Each end of a drone's carbon arm, a 45 mm tube, carries a pair of motors that lift with up to 900 N. Two clamps with a 50 mm bore, each 16 mm wide, hold them, centred 8 and 140 mm from the arm's outer end, and something must fill the space between clamp and tube without letting the clamps crush the carbon. Motor leads leave through 24 mm holes on two opposite sides of the arm, 52 mm from its end. Square to those, 4 mm dowels pass through at 8 mm and set the motors' angle. It shakes and gets wet, and 80 are needed a year.

A metal sleeve, bonded over the tube, spreads the clamps' grip. It is sawn from 6061-T6 tube, 50 x 3 mm, whose outside the clamps fit directly. Tube isn't stocked with the 2.3 mm wall needed, so the sleeve is then bored out. The 45.4 mm bore leaves 0.2 mm all round for adhesive. Glass beads of 0.1 mm mixed into it keep the aluminium off the carbon, as nothing else centres the sleeve.

At 160 mm long it covers both clamps and runs 12 mm past the inner one, so the edge of that clamp doesn't press at the sleeve's end. The bond covers about 220 cm², so the motors' pull loads it very lightly.

A 24 mm cross hole lets the leads out on both sides. The dowel holes are 4.1 mm, close enough to hold the motors' angle yet free enough to assemble. Both are drilled in one jig, which sets them square to each other.

CAD program (CadQuery, mm):

```python
"""Pod sleeve. z runs inboard from the arm's end."""

import cadquery as cq

ARM_PAST = 74
POD_HOLE = 24
POD_HOLE_Y = 22
SLEEVE_D, SLEEVE_WALL, SLEEVE_L = 50, 2.3, 160
CLAMP_Y = 66
KEY_HOLE = 4.1

sleeve = (
    cq.Workplane("XY")
    .circle(SLEEVE_D / 2)
    .circle(SLEEVE_D / 2 - SLEEVE_WALL)
    .extrude(SLEEVE_L)
)
pod_hole = (
    cq.Workplane("YZ", origin=(0, 0, ARM_PAST - POD_HOLE_Y))
    .circle(POD_HOLE / 2)
    .extrude(SLEEVE_D, both=True)
)
key_hole = (
    cq.Workplane("XZ", origin=(0, 0, ARM_PAST - CLAMP_Y))
    .circle(KEY_HOLE / 2)
    .extrude(SLEEVE_D, both=True)
)

result = sleeve.cut(pod_hole).cut(key_hole)
```
